On the front of a glass vacuum tank, this part joins the tank to a pump hose on its right, a gauge on top and a bleed knob at its front end. A hollow M10 x 1 stem stands 20 mm out of the glass and, tightened to 2 N m, pulls the part against a flat rubber ring, 33 mm outside, 26 mm inside and 3 mm thick, which seals when squeezed by 0.6 mm at about 400 N; the hose fitting has an M8 x 1 thread 11 mm long, a 13 mm hexagon and an 8 x 1.5 mm O-ring, the brass gauge an R1/8 thread that waste should not reach, and the knob an M8 x 1 thread, a 60° cone and a 6.5 x 1.5 mm O-ring on an 8.8 mm shank. We need 500 a year for 68 kPa below atmosphere, wet with water, alcohols and acetonitrile, and a ledge 24 mm below the stem's axis must stay clear.

All the passages meet on one axis, so the body is turned to 32 mm from PP rod, which stands the solvents; the side ports are milled and tapped. Its radius of 16 mm clears the ledge by 8 mm.

- **Seal:** a spigot 25.5 mm across and 2.4 mm high sits inside the ring and stops on the glass once the ring is down from 3 to 2.4 mm. The stem pulls about 2 / (0.2 x 0.010) = 1 kN, more than the ring's 400 N.
- **Stem:** the thread is 21.9 mm deep, so the 20 mm stem does not bottom.
- **Gauge:** its port stops 2 mm short of the 7 mm main bore. Only a 2 mm orifice joins them, which keeps the waste stream off the brass.
- **Hose:** a seat milled 1.5 mm deep gives a flat 13.5 mm wide for the 13 mm hexagon, with the O-ring sunk in it.
- **Bleed:** a 60° seat narrows from 6 mm to the 4 mm bore. A 3 mm vent opens underneath, just outside the seat, so room air enters only when the cone lifts.

The model, in build123d:

```python
"""Valve body: z runs along the stem's axis toward the knob, y is up, and z = 0 is the face on the ring, 2.4 mm off the glass."""

from math import radians, tan
from build123d import *

BREAK = 0.5  # chamfer of turned pieces
GLAND_DEPTH = 1.2
VALVE_D, VALVE_L, FITTING_AT = 32, 53, 25
SPOT_D, GAUGE_SPOT, BARB_SPOT = 16, 1, 1.5  # flat seats for gauge and barb
SEAL_T = 3
SEAL_SQUEEZE = 0.6
SPIGOT_D = 25.5
SPIGOT_H = SEAL_T - SEAL_SQUEEZE
LARGE_D, SMALL_D, FINE = 10, 8, 1  # M10 x 1 on the stem, M8 x 1 on knob and barb
VALVE_TAP, VALVE_DRILL, VALVE_ROOM = 19.5, 21, 28
SEAT_AT, SEAT_D, SEAT_MOUTH, SEAT_ANGLE, VENT_D, VENT_AT = 31.5, 4, 6, 60, 3, 33.1
BLEED_TAP_AT, GUIDE_D, GUIDE_AT = 33, 9.1, 45.5
PIPE_D = 9.73
PIPE_PITCH = 0.907
GAUGE_TAP, GAUGE_DRILL, ORIFICE_D = 8, 9.5, 2  # the port's floor keeps the waste stream off the brass
BARB_TAP = 16
BARB_DRILL = 17.5
BARB_GLAND_D = 11.7
BARB_RELIEF_D = 8.5
BARB_RUN_OUT = 2
SEAT_SLOPE = 2 * tan(radians(SEAT_ANGLE / 2))
FORWARD, DOWN = Rot(90, 0, 0), Rot(180, 0, 0)  # FORWARD turns z to -y, which is down here; DOWN reverses z, to cut into a side port
GAUGE_PORT = Pos(0, VALVE_D / 2 - GAUGE_SPOT, FITTING_AT) * Rot(-90, 0, 0)
BARB_PORT = Pos(VALVE_D / 2 - BARB_SPOT, 0, FITTING_AT) * Rot(0, 90, 0)
CUT = Mode.SUBTRACT


def rod(d, z0, z1, mode=Mode.ADD):
    """A cylinder on the z axis of the piece being built."""
    with Locations((0, 0, (z0 + z1) / 2)):
        Cylinder(d / 2, abs(z1 - z0), mode=mode)


def taper(d0, z0, z1, slope, mode=Mode.ADD):
    """A cone of diameter d0 at z0 that grows by slope a mm toward z1."""
    ends = [d0 / 2, (d0 + slope * abs(z1 - z0)) / 2]
    with Locations((0, 0, (z0 + z1) / 2)):
        Cone(*(ends if z1 > z0 else ends[::-1]), abs(z1 - z0), mode=mode)


def ends(part, which):
    """The edges at the lowest (0) or highest (-1) end."""
    return part.edges().group_by(Axis.Z)[which]


def tapped(d, pitch, tap, drill):
    """A blind tapped hole from z = 0 up."""
    rod(d, 0, tap, CUT)
    rod(d - pitch, 0, drill, CUT)


with BuildPart() as body:
    rod(VALVE_D, 0, VALVE_L)
    chamfer(ends(body, 0) + ends(body, -1), BREAK)
    rod(SPIGOT_D, 0, -SPIGOT_H)
    rod(LARGE_D, -SPIGOT_H, VALVE_TAP, CUT)
    rod(LARGE_D - FINE, 0, VALVE_DRILL, CUT)
    rod(SMALL_D - FINE, 0, VALVE_ROOM, CUT)
    rod(SEAT_D, 0, VALVE_L, CUT)
    taper(SEAT_MOUTH, SEAT_AT, SEAT_AT - 2, -SEAT_SLOPE, CUT)
    rod(SMALL_D - FINE, SEAT_AT, VALVE_L, CUT)
    rod(SMALL_D, BLEED_TAP_AT, VALVE_L, CUT)
    rod(GUIDE_D, GUIDE_AT, VALVE_L, CUT)
    taper(GUIDE_D, VALVE_L - BREAK, VALVE_L, 1, CUT)  # lead-in for the O-ring
    with Locations(GAUGE_PORT * DOWN):
        rod(SPOT_D, 0, -GAUGE_SPOT, CUT)
        tapped(PIPE_D, PIPE_PITCH, GAUGE_TAP, GAUGE_DRILL)
        rod(ORIFICE_D, 0, VALVE_D / 2 - GAUGE_SPOT, CUT)
    with Locations(BARB_PORT * DOWN):
        rod(SPOT_D, 0, -BARB_SPOT, CUT)
        rod(BARB_GLAND_D, 0, GLAND_DEPTH, CUT)
        rod(BARB_RELIEF_D, 0, BARB_RUN_OUT + BREAK, CUT)
        tapped(SMALL_D, FINE, BARB_TAP, BARB_DRILL)
    with Locations(Pos(0, 0, VENT_AT) * FORWARD):
        rod(VENT_D, 0, VALVE_D, CUT)  # room air comes in underneath

result = body.part
```
